The sheet skirts round a cart need something to screw to. This part hangs from the frame beam and takes one end of a skirt. There are twelve on a cart, so 720 a year.

Datum is the beam's underside. Two M8 x 16 screws come in horizontally through the 3 mm skirt, 45.5 and 301.5 mm below the datum. The skirt lies flat on the part; its upper edge is 1.5 mm below the datum and its lower edge 345.5 mm, and nothing may show beneath. The skirt is removed for service, and there is no reach behind it for a spanner.

The skirt itself is light, but people kick it and bump it with trolleys. Allow 500 N inward at the lower screw. The floor is dusty and dry.

With no room for a spanner, the thread must be in the part itself. I use 50 x 12 mm flat bar in S235, sawn to 340 mm, so it ends 5.5 mm above the skirt's lower edge.

The kick decides the thickness. It bends the bar at the weld with 500 N x 301.5 mm = 151 N m. At 12 mm that is 126 MPa; an 8 mm bar would see 283 MPa and stay bent, as S235 yields at 235. Twelve millimetres also gives the M8 screws one and a half diameters of thread.

A bar with a square top end couldn't be welded well enough for that kick. The skirt leaves only 1.5 mm under the beam, so a fillet on the outer face would hold it off, and a 6 mm fillet on the inner face alone would be torn open: the kick would bend its 4.2 mm throat with about 1000 MPa. So the top end has a 6 mm x 45° bevel along the outer edge, which is filled with weld and ground flush, with a 6 mm fillet inside. These two welds work about 9 mm apart, so the kick loads each with 151 N m / 9 mm = 16.8 kN: 56 MPa in the outer one, 6 mm deep, and 80 MPa in the fillet's 4.2 mm throat.

Welding pulls a hanging bar slightly out of place. The bar therefore goes on blank, and its two holes are spotted through the skirt and tapped afterwards. That makes the screws line up without slots.

CAD program (CadQuery, mm):

```python
"""Skirt strip, lying flat. x runs up the bar, and its top end at x = 170 meets the beam's underside, the brief's datum. z = 0 is its inner face; the skirt lies on the other."""

import cadquery as cq

SIDES = (-1, 1)  # lower screw, then upper
PLATE_T = 9.53
DECK_TOP = 630
BEAM_H = 160
FRAME_TOP = DECK_TOP - PLATE_T
FRAME_LOW = FRAME_TOP - BEAM_H
SKIRT_LOW = 115
SKIRT_H = 344
SKIRT_MID, SKIRT_SCREW_Z = SKIRT_LOW + SKIRT_H / 2, 128
STRIP_W, STRIP_T, STRIP_L = 50, 12, 340
WELD_BEVEL = 6  # filled with weld and ground flush, so that the skirt lies flat
STRIP_TAPS = [(SKIRT_MID + k * SKIRT_SCREW_Z - FRAME_LOW + STRIP_L / 2, 0) for k in SIDES]
width = STRIP_L
height = STRIP_W
thick = STRIP_T
holes = [(8, STRIP_TAPS)]

plate = cq.Workplane("XY").rect(width, height)
for d, places in holes:
    plate = plate.pushPoints(places).circle(d / 2)
plate = plate.extrude(thick)
plate = plate.faces(">X").edges(">Z").chamfer(WELD_BEVEL)  # the top end's outer edge

result = plate
```
